Upper housing of a window cleaning robot; 40,000 a year, damp use. Datum: body centre on the glass, x forward, y left, z outward, mm.

- Tray below: 243 x 224 at z 20; screws at (85, ±37), (52, ±103), (−86, ±103), (−107, ±49), seats z 41.
- Rollers: 16 across, top z 12.7, at (±114.5, ±108.5), rims free to touch a frame. Cover the probe on each axis, which rises to z 24.5.
- Round cover: 198.2 across, seat z 57, pegs (±40, ±80). Handle screws (±65.5, ±16.3), 105 N together; lead (66, 0).
- Tanks: screws (72, ±45), (57, ±91), seats z 47.4; filler necks 17 x 36.5 at (91.5, ±67.6), turned ∓53.5°, top z 56.
- Front spray inserts: 42.5 wide, z 20–38, y 51.1 and −46.3.
- Socket: M8 nose (−93.2, 72), flange z 46, ears 22 apart at 52°.
- Rope eye: 5 mm knurled shank (−115, −60.7), foot z 40, held from below by an M3 screw and 7 mm washer; 250 N sideways, rearward or straight out, acting 4.8 higher.
- Retain: battery pad (56.5, 0), top z 50.6; bush (101, 0), top z 35.6, clear of the mop spindle in it, which ends at z 36.3; switch (−117, −60.7), top z 20.4.

Handle, tanks, socket and rope eye all fasten to this part, so one ABS moulding holds their positions without fitting. The wall is 2.5 mm, with 1° of draft, and it parts at the seam.

The corners are flat at z 51.5. A shallow crown rises to about z 59.6 round the recess for the cover. Only the four corners reach below the seam, as skirts with 12.4 mm turrets that end at z 13.3, 0.6 mm above the rollers.

The screw bosses for the tray and the tanks are 6.4 mm across at the root, with pilots at least 8.3 mm deep. Where filler rings, socket dish and rope notch sink into the top, the inside steps down with them. Under the rings and the rope notch the wall so keeps its thickness. Round the socket dish the step needs a flank of 25° like the dish's: with one of 15°, from 21.2 mm across at z 59.7, the room inside would begin 9.5 mm from the socket's axis at z 55.5, where the dish's flank lies at 9.0, and about 0.5 mm would be left. So the step is 27.4 mm across at z 59.7, where the dish's flank would reach 21.8, and the wall between them is (13.7 − 10.9) x cos 25° = 2.5 mm. The shallow notch beside the dish would leave less than 1 mm under the plain crown, so the step runs on under it at z 49.8, 2.5 mm past its edges.

The rope eye needs the longest seat, from z 40 to 26. A sideways 250 N gives 250 / (5 x 14) + 6 x 250 x 11.8 / (5 x 14²) = 22 MPa at the mouth, about half the yield stress of ABS. A pull straight out comes on the washer under the seat: 250 / (0.785 x (7² − 4.95²)) = 13 MPa.

Plain ribs press on the battery pad and keep the bush and the switch from leaving their seats, which saves separate clamps.

The part in build123d (millimetres):

```python
"""Top shell."""

from functools import cache
from math import atan2, cos, degrees, hypot, radians, sin, tan
from build123d import *

SIDES = (1, -1)
CUT = Mode.SUBTRACT
BASE = (Align.CENTER, Align.CENTER, Align.MIN)
DRAFT, FINE_DRAFT = 1, 0.6
SHUT_DRAFT = 4  # the edges of windows and notches lean
WALL = 2
RIB = 1.4
INSIDE_R, ROOT_R = 0.8, 0.6  # corners between walls, and the roots of ribs and bosses
GAP = 0.2  # between mouldings that lie side by side
BOSS, PILOT, CLEAR, PILOT_DEPTH = 6.4, 2.3, 3.3, 8.3  # for thread-forming screws of 2.9
SMALL_BOSS, SMALL_PILOT, SMALL_DEPTH = 4.8, 1.75, 5.6  # for those of 2.2
PEG = 2.5
PRESS_FIT = 0.99  # seats in unfilled plastic are stretched by one part in a hundred
LENGTH, WIDTH, CORNER_R = 243, 224, 12  # at the seam
BELLY = 13
SEAM = 20
FLOOR_T, SHELL_WALL = 2.6, 2.5
SHELL_R = 1.2  # the shell's inside corners
FLOOR = BELLY + FLOOR_T
FLAT_TOP, EDGE_R = 51.5, 2.5
CREST_R, CREST_TOP, CROWN_R, CROWN_BLEND = 102, 59.7, 131.5, 40
COVER_D, COVER_TOP = 198.2, 59
COVER_GAP = 0.55  # room for the scatter of two large mouldings
DECK = COVER_TOP - WALL
CEILING = DECK - SHELL_WALL
COVER_PEGS = [(x, y) for x in (-40, 40) for y in (-80, 80)]
TOWERS = [(x, s * y) for x, y in ((85, 37), (52, 103), (-86, 103), (-107, 49)) for s in SIDES]
TOWER_TOP = 41
ROLLER_X = 114.5
ROLLER_Y = 108.5
TURRET_D, TURRET_BORE, TURRET_LOW, TURRET_TOP, TURRET_ROOF = 12.4, 9, 13.3, 26.2, 1.3
SKIRT_X, SKIRT_Y = 104, 100  # beyond these the shell reaches down to the rollers
CORNER_ANGLE = 60  # the line from the body's corner out to the roller
HANDLE_SCREWS = [(a * 65.5, b * 16.3) for a in SIDES for b in SIDES]
LEAD_HOLE, LEAD_HOLE_D = (66, 0), 7  # the button's lead comes down the front leg
FILL_X, FILL_Y, FILL_ANGLE, FILL_SPAN, FILL_TOP = 91.5, 67.6, 53.5, 19.5, 56
FILL_RING = 21.4
NECK_W = 16.8
TANK_RIM = 47.4
TANK_LUGS = [(72, 45), (57, 91)]
INSERT_Y = 48.7
INSERT_W = 42.5
INSERT_TOP = 38
INSERT_R = 3
INSERT_BACK = 117.2
INSERT_LAP = 2
NOZZLE_SHIFT = 2.4  # both inserts sit this far to the left
SOCKET_AT = (-93.2, 72)
SOCKET_D = 8
SPOT_D = 14.2
SPOT_FLOOR = 51.5
SPOT_NOTCH = (4, 12)
SOCKET_SEAT, SOCKET_EARS, SOCKET_ANGLE = 46, 22, 52
NOTCH_Y, NOTCH_W, NOTCH_END, NOTCH_FLOOR, NOTCH_T = -60.7, 12.8, -110.3, 40, 2.8
ANCHOR_X = -115
ANCHOR_SHANK = 5
ANCHOR_BOSS = 9
ANCHOR_LOW = 26
SWITCH_L = 8.6
SWITCH_W = 4.4
SWITCH_X = -118.9
SWITCH_Z = 18.2
CRANK_X = 101
SPINDLE_L = 18
SPINDLE_LOW = 18.3
BUSH_D = 8
PACK_X = 56.5
PACK_SIZE = (22, 40, 31)
PACK_PAD_T = 4


def level(z):
    return Plane.XY.offset(z)


def lean(height, draft=DRAFT):
    return abs(height) * tan(radians(draft))


def mirrored(points):
    return [(x, s * y) for x, y in points for s in SIDES]


def posts(points, d, z0, z1, draft=FINE_DRAFT, mode=Mode.ADD):
    """Round posts of diameter d at z0, which narrow toward z1."""
    ends = (d / 2, d / 2 - lean(z1 - z0, draft))
    with Locations(*[(x, y, min(z0, z1)) for x, y in points]):
        if draft:
            Cone(*(ends if z1 > z0 else ends[::-1]), abs(z1 - z0), align=BASE, mode=mode)
        else:
            Cylinder(d / 2, abs(z1 - z0), align=BASE, mode=mode)


def holes(points, d, z0, z1, draft=0):
    posts(points, d, z0, z1, draft, CUT)


def pilots(points, z0, z1, d=PILOT):
    """Blind holes for thread-forming screws, open at z0."""
    holes(points, d, z0, z1, FINE_DRAFT)


def lead_in(points, d, z, way, depth=0.5, angle=45):
    """A chamfer at the mouth of holes that start at z and run up (1) or down (-1)."""
    holes(points, d + 2 * lean(depth, angle), z, z + way * depth, angle)


def between(xs, ys, radius=0, mode=Mode.ADD):
    """A rectangle from one x to the other and one y to the other."""
    with Locations((sum(xs) / 2, sum(ys) / 2)):
        if radius:
            RectangleRounded(abs(xs[1] - xs[0]), abs(ys[1] - ys[0]), radius, mode=mode)
        else:
            Rectangle(abs(xs[1] - xs[0]), abs(ys[1] - ys[0]), mode=mode)


def crown_height(x, y):
    return max(FLAT_TOP, CREST_TOP - (CREST_TOP - FLAT_TOP) * (hypot(x, y) - CREST_R) / (CROWN_R - CREST_R))


def under_shell(x, y):
    return CEILING if hypot(x, y) < CREST_R else crown_height(x, y) - SHELL_WALL


CORNERS = [Location((a * ROLLER_X, b * ROLLER_Y), degrees(atan2(-b * sin(radians(CORNER_ANGLE)), -a * cos(radians(CORNER_ANGLE))))) for a in SIDES for b in SIDES]  # x points inward
FILLS = {1: Location((FILL_X, FILL_Y), -FILL_ANGLE), -1: Location((FILL_X, -FILL_Y), 180 + FILL_ANGLE)}  # x runs along the filler neck
SOCKET = Location(SOCKET_AT, SOCKET_ANGLE)


def spots(places, *points):
    return [tuple((place * Pos(*point)).position)[:2] for place in places for point in points]


SOCKET_SCREWS = spots([SOCKET], (SOCKET_EARS / 2, 0), (-SOCKET_EARS / 2, 0))


def body_outline(inset=0.0, mode=Mode.ADD):
    RectangleRounded(LENGTH - 2 * inset, WIDTH - 2 * inset, CORNER_R - inset, mode=mode)


def insert_outline(side, grow=0.0):
    """The window of a nozzle insert, seen from the front: sketch x is the robot's y, sketch y its z."""
    low, high = SEAM - 8, INSERT_TOP + grow
    half = lambda z: INSERT_W / 2 + grow - (z - SEAM) * tan(radians(SHUT_DRAFT))
    with BuildSketch() as outline:
        with Locations((side * INSERT_Y + NOZZLE_SHIFT, 0)):
            Polygon((-half(low), low), (half(low), low), (half(high), high), (-half(high), high), align=None)
        fillet(outline.vertices().group_by(Axis.Y)[-1], INSERT_R + grow)
    return outline.sketch


def below_seam(reach):
    """The cross of room under the shell's edge, between its four corner skirts."""
    spread = lean(SEAM - 10, SHUT_DRAFT)
    with BuildPart() as cross:
        for size in ((2 * reach, 2 * (SKIRT_Y + spread)), (2 * (SKIRT_X + spread), 2 * reach)):
            with BuildSketch(level(10)):
                Rectangle(*size)
            extrude(amount=SEAM - 10, taper=SHUT_DRAFT)
    return cross.part


def on_shoulder(edge, inset=0.0):
    """Whether an edge runs where the shell's wall meets its top."""
    return all(p.Z > FLAT_TOP - inset - 1 and max(abs(p.X) - LENGTH / 2, abs(p.Y) - WIDTH / 2) > -CORNER_R / 2 - inset for p in edge.positions((0, 0.25, 0.5, 0.75, 1)))


def notch_outline(grow=0.0):
    with Locations((NOTCH_END - 15, NOTCH_Y)):
        SlotOverall(30 + 2 * grow, NOTCH_W + 2 * grow)


@cache
def shell_room(wall=SHELL_WALL):
    """The room under the top shell, that far inside its skin."""
    with BuildPart() as room:
        with BuildSketch(level(SEAM - 10)):
            body_outline(wall - lean(10))
        extrude(amount=55, taper=DRAFT)
        with BuildSketch(Plane.XZ) as crown:
            step = COVER_D / 2 + COVER_GAP + 0.8 * wall  # the cover's recess has a thinner rim, so that the crest does not sink
            Polygon((0, 0), (180, 0), (180, FLAT_TOP - wall), (CROWN_R - 0.3, FLAT_TOP - wall), (step + 0.3, CREST_TOP - wall + 0.1), (step, DECK - wall), (0, DECK - wall), align=None)
            fillet(crown.vertices().filter_by(lambda v: abs(v.X - CROWN_R) < 1), CROWN_BLEND)
            fillet(crown.vertices().filter_by(lambda v: abs(v.X - step) < 1), SHELL_R)
        revolve(axis=Axis.Z, mode=Mode.INTERSECT)
        fillet(room.edges().filter_by(lambda e: on_shoulder(e, wall)), SHELL_R)
        with BuildSketch(level(CREST_TOP)):  # the wall steps down under the fill rings, the socket's dish and the rope's notch
            with Locations(*FILLS.values()):
                SlotCenterToCenter(FILL_SPAN, FILL_RING + 2 * wall + 1)
        extrude(amount=FILL_TOP - wall - CREST_TOP, taper=SHUT_DRAFT, mode=CUT)
        fillet(room.edges(Select.NEW), INSIDE_R)
        posts([SOCKET_AT], SPOT_D + 2 * (lean(CREST_TOP - SPOT_FLOOR, 25) + wall / cos(radians(25))), CREST_TOP, SPOT_FLOOR - wall, 25, CUT)  # its flank follows the dish's
        fillet(room.edges(Select.NEW), INSIDE_R)
        with BuildSketch(level(CREST_TOP)):
            notch_outline(wall + 0.3)
        extrude(amount=NOTCH_FLOOR - NOTCH_T * wall / SHELL_WALL - CREST_TOP, taper=DRAFT, mode=CUT)
        fillet(room.edges(Select.NEW), INSIDE_R)
        with BuildSketch(level(CREST_TOP)):  # the dish's step runs on under the shallow notch beside it
            between((SOCKET_AT[0] - SPOT_NOTCH[0] / 2 - 0.6 - wall, SOCKET_AT[0] + SPOT_NOTCH[0] / 2 + 0.6 + wall), (SOCKET_AT[1], SOCKET_AT[1] + SPOT_NOTCH[1] + 0.6 + wall), 1.5)
        extrude(amount=SPOT_FLOOR + 0.8 - wall - CREST_TOP, taper=DRAFT, mode=CUT)
    return room.part


@cache
def make_top_shell():
    with BuildPart() as shell:
        with BuildSketch(level(TURRET_LOW)):
            body_outline(-lean(SEAM - TURRET_LOW))
        extrude(amount=50, taper=DRAFT)
        with BuildSketch(Plane.XZ) as crown:  # flat corners, a shallow crown, and the recess of the round cover
            rim = COVER_D / 2 + COVER_GAP
            Polygon((0, 0), (180, 0), (180, FLAT_TOP), (CROWN_R, FLAT_TOP), (CREST_R, CREST_TOP), (rim + 0.05, COVER_TOP - 0.1), (rim, DECK), (0, DECK), align=None)
            fillet(crown.vertices().filter_by(lambda v: abs(v.X - CROWN_R) < 0.01), CROWN_BLEND)
            fillet(crown.vertices().filter_by(lambda v: abs(v.X - CREST_R) < 0.01), 2)
            fillet(crown.vertices().sort_by_distance((rim, DECK))[0], COVER_GAP - 0.05)
        revolve(axis=Axis.Z, mode=Mode.INTERSECT)
        fillet(shell.edges().filter_by(on_shoulder), EDGE_R)

        with BuildPart(mode=Mode.PRIVATE) as turret:  # over each roller, blended into the wall
            posts([(0, 0)], TURRET_D, TURRET_LOW, TURRET_TOP, DRAFT)
            fillet(turret.edges().group_by(Axis.Z)[-1], 1)
        with Locations(*CORNERS):
            add(turret.part)
        fillet(shell.edges(Select.NEW).filter_by(lambda e: (e @ 0.5).Z > TURRET_LOW + 0.1), 1.2)

        with BuildSketch(level(FILL_TOP - 5)):  # rings round the fill plugs: proud outside, sunk toward the crown
            with Locations(*FILLS.values()):
                SlotCenterToCenter(FILL_SPAN, FILL_RING + 2 * lean(5, 18))
        extrude(amount=5, taper=18)
        with BuildSketch(level(FILL_TOP + 5)):
            with Locations(*FILLS.values()):
                SlotCenterToCenter(FILL_SPAN, FILL_RING - 2 + 2 * lean(5, 20))
        extrude(amount=-5, taper=20, mode=CUT)
        holes([SOCKET_AT], SPOT_D + 2 * lean(8, 25), SPOT_FLOOR + 8, SPOT_FLOOR, 25)
        with BuildSketch(level(CREST_TOP)):  # a shallow notch runs out of the socket's dish
            between((SOCKET_AT[0] - SPOT_NOTCH[0] / 2 - 0.6, SOCKET_AT[0] + SPOT_NOTCH[0] / 2 + 0.6), (SOCKET_AT[1], SOCKET_AT[1] + SPOT_NOTCH[1] + 0.6), 1.5)
        extrude(amount=SPOT_FLOOR + 0.8 - CREST_TOP, taper=5, mode=CUT)
        with BuildSketch(level(CREST_TOP)):
            notch_outline(0.3)
        extrude(amount=NOTCH_FLOOR - CREST_TOP, taper=DRAFT, mode=CUT)

        add(shell_room(), mode=CUT)
        add(below_seam(LENGTH), mode=CUT)
        with BuildSketch(level(TURRET_LOW - 1)):  # room for the probes, open toward the inside
            with Locations(*CORNERS):
                SlotCenterPoint((5, 0), (0, 0), TURRET_BORE + 0.3)
        extrude(amount=TURRET_TOP - TURRET_ROOF - TURRET_LOW + 1, taper=FINE_DRAFT, mode=CUT)
        with BuildSketch(level(FILL_TOP - 8)):
            with Locations(*FILLS.values()):
                SlotCenterToCenter(FILL_SPAN, NECK_W + 2 * GAP + 0.3)
        extrude(amount=9, taper=DRAFT, mode=CUT)

        for side in SIDES:  # windows for the nozzle inserts, with a hooked rib at each end
            extrude(Plane.YZ.offset(INSERT_BACK) * insert_outline(side, GAP), 6, mode=CUT)
            for way in SIDES:
                edge = side * INSERT_Y + NOZZLE_SHIFT + way * (INSERT_W / 2 + INSERT_LAP)
                root = under_shell(LENGTH / 2 - 2, edge) + 1.1
                with BuildSketch(level(root)):
                    between((INSERT_BACK - 2, LENGTH / 2 - 1.8), (edge + way * 0.1, edge + way * 1.9))
                    between((INSERT_BACK - 2, INSERT_BACK - 0.1), (edge - way * 2, edge + way * 1.9))
                extrude(amount=INSERT_TOP - 10 - root, taper=FINE_DRAFT)

        bosses = [(x, y, low) for points, low in ((TOWERS, TOWER_TOP), (mirrored(TANK_LUGS), TANK_RIM)) for x, y in points]
        with BuildPart(mode=Mode.PRIVATE) as blanks:
            for x, y, low in bosses:
                posts([(x, y)], BOSS, under_shell(x, y) + 1.2, low)
        add(blanks.part)
        fillet(shell.edges(Select.NEW), ROOT_R)
        for x, y, low in bosses:
            pilots([(x, y)], low, max(under_shell(x, y), low + PILOT_DEPTH))
        posts(SOCKET_SCREWS, SMALL_BOSS, under_shell(*SOCKET_AT) + 1, SOCKET_SEAT)
        pilots(SOCKET_SCREWS, SOCKET_SEAT, SOCKET_SEAT + SMALL_DEPTH, SMALL_PILOT)
        with BuildSketch(level(CEILING)):  # ribs that press on the battery's pad
            with Locations(*mirrored([(PACK_X - 2, 9)])):
                Rectangle(PACK_SIZE[0] - 6, RIB)
        extrude(amount=FLOOR + PACK_SIZE[2] + 0.7 * PACK_PAD_T - CEILING, taper=FINE_DRAFT)
        fillet(shell.edges(Select.LAST).group_by(Axis.Z)[-1], ROOT_R)
        with BuildSketch(level(CEILING + 1)):  # a rib that keeps the mop spindle's upper bush in its seat
            with Locations((CRANK_X - 1, 0)):
                Rectangle(1.8, BUSH_D + 2)
        extrude(amount=SPINDLE_LOW + SPINDLE_L + 0.8 - CEILING - 1, taper=FINE_DRAFT)
        holes([SOCKET_AT], SOCKET_D + 0.4, SOCKET_SEAT, CREST_TOP)
        rear = SHELL_WALL / 2 - LENGTH / 2
        with BuildSketch(level(NOTCH_FLOOR - 1)):  # the rope anchor's seat
            between((rear, ANCHOR_X), (NOTCH_Y - ANCHOR_BOSS / 2, NOTCH_Y + ANCHOR_BOSS / 2))
            with Locations((ANCHOR_X, NOTCH_Y)):
                Circle(ANCHOR_BOSS / 2)
        extrude(amount=ANCHOR_LOW - NOTCH_FLOOR + 1, taper=FINE_DRAFT)
        with BuildSketch(level(ANCHOR_LOW)):  # two ribs keep the battery switch in its pocket
            for s in SIDES:
                between((rear, SWITCH_X + 1.5), (NOTCH_Y + s * (SWITCH_L / 2 - RIB), NOTCH_Y + s * SWITCH_L / 2))
        extrude(amount=SWITCH_Z + SWITCH_W / 2 + 0.1 - ANCHOR_LOW, taper=FINE_DRAFT)
        holes([(ANCHOR_X, NOTCH_Y)], ANCHOR_SHANK * PRESS_FIT, NOTCH_FLOOR, ANCHOR_LOW)  # the knurl bites in it
        lead_in([(ANCHOR_X, NOTCH_Y)], ANCHOR_SHANK * PRESS_FIT, NOTCH_FLOOR, -1, 0.3)
        holes(HANDLE_SCREWS, CLEAR, CEILING, DECK)
        holes(COVER_PEGS, PEG + 0.6, CEILING, DECK)
        holes([LEAD_HOLE], LEAD_HOLE_D, CEILING, DECK)
    return shell.part


result = make_top_shell()
```
